Two shafts, one inside the other, carry drives through a robot's forearm to its wrist. This is the outer one. Positions are from its rear end.

- Rear gear: hub from 2 to 62 mm. Front gear: hub from 568 to 607 mm. Both are bored for a 30 mm shaft, with 8 mm wide keyways in line.
- Ball bearings 30 × 55 × 13 at 62 to 75 mm and 555 to 568 mm, each touching a gear hub.
- The inner shaft is an 18 mm bar and turns at a different speed.
- A lip seal 18 × 24 × 4 between the two shafts, at each end, keeps gear oil out of the middle.
- 60 Nm at peaks, in both directions. Twist shows up as error at the tool.
- 1,500 a year.

The gear hubs already locate the bearings, so the shaft needs no shoulders. That allows bought hollow shafting, hardened and ground to 30 h6, cut to 607 mm. Its ground surface serves as the seat for gears and bearings alike.

The bore is 20 mm and clears the inner bar by 1 mm all round. Stress in the plain tube is low: 60,000 / 4,254 mm³ = 14 MPa. From key to key the tube twists by about 6.6 mrad, which the gears after it reduce.

The wall is only 5 mm, so I use low keys. Their seats are 3.1 mm deep and leave 1.9 mm of wall, where a normal key's 4 mm would leave 1 mm. Both seats are 25 mm long and on the same side, which keeps the gears in phase.

Each end is reamed to 24 mm, 4 mm deep, for its seal. A slight taper over the first 1.5 mm leads the tight hubs on.

CAD program (FreeCAD, mm):

```python
"""Outer shaft, along z; its rear end is at z = 184, its front end at z = 791."""

import FreeCAD as App
import Part
from FreeCAD import Vector

FOREARM_LENGTH = 960
KEYS = {14: (5, 3, 2.3), 17: (5, 3, 2.3), 20: (6, 3.5, 2.8), 24: (8, 4, 3.3), 25: (8, 4, 3.3), 30: (8, 3.1, 2), 32: (10, 5, 3.3)}  # DIN 6885: width, depth in shaft, depth in hub
WHEELS_X = {6: 165, 5: 186, 4: 204}
OUTER_SHAFT, OUTER_WALL, OUTER_SHAFT_X = 30, 5, (184, 791)
SHAFT_LEAD = 0.2
INNER_SEAL = (18, 24, 4)
WRIST_JOINT = -208
FOREARM_END = FOREARM_LENGTH + WRIST_JOINT


def keyway(shaft, z0, z1):
    """A keyseat on the +x side of a shaft that lies along z."""
    width, depth, _ = KEYS[shaft]
    x, r = shaft / 2 - depth, width / 2
    outline = Part.Wire([
        Part.LineSegment(Vector(x, r, z0 + r), Vector(x, r, z1 - r)).toShape(),
        Part.Arc(Vector(x, r, z1 - r), Vector(x, 0, z1), Vector(x, -r, z1 - r)).toShape(),
        Part.LineSegment(Vector(x, -r, z1 - r), Vector(x, -r, z0 + r)).toShape(),
        Part.Arc(Vector(x, -r, z0 + r), Vector(x, 0, z0), Vector(x, r, z0 + r)).toShape(),
    ])
    return Part.Face(outline).extrude(Vector(depth + 1, 0, 0))


OUTER_KEYWAYS = [keyway(OUTER_SHAFT, x, x + 25) for x in (WHEELS_X[5] + 10, FOREARM_END + 4)]


def seal_seat(bore):
    """The (radius, depth) corners of a reamed seal seat, from its mouth to the bore."""
    _, d, depth = INNER_SEAL
    core = (d - 0.25) / 2  # the stock drill under the reamer
    deep = depth + 0.5  # the drill's full diameter goes past the reamed length
    return [(d / 2, 0), (d / 2, depth), (core, depth), (core, deep), (bore / 2, deep + 0.6 * (core - bore / 2))]


d = OUTER_SHAFT
bore = OUTER_SHAFT - 2 * OUTER_WALL
rear, front = OUTER_SHAFT_X
taper = 1.5
seat = seal_seat(bore)

profile = [(r, rear + depth) for r, depth in seat]
profile += [(r, front - depth) for r, depth in reversed(seat)]
profile += [
    (d / 2 - SHAFT_LEAD, front),
    (d / 2, front - taper),
    (d / 2, rear + taper),
    (d / 2 - SHAFT_LEAD, rear),
]
points = [Vector(r, 0, z) for r, z in profile]
shaft = Part.Face(Part.makePolygon(points + points[:1])).revolve(Vector(0, 0, 0), Vector(0, 0, 1), 360)

result = shaft.cut(OUTER_KEYWAYS)
Part.show(result)
```
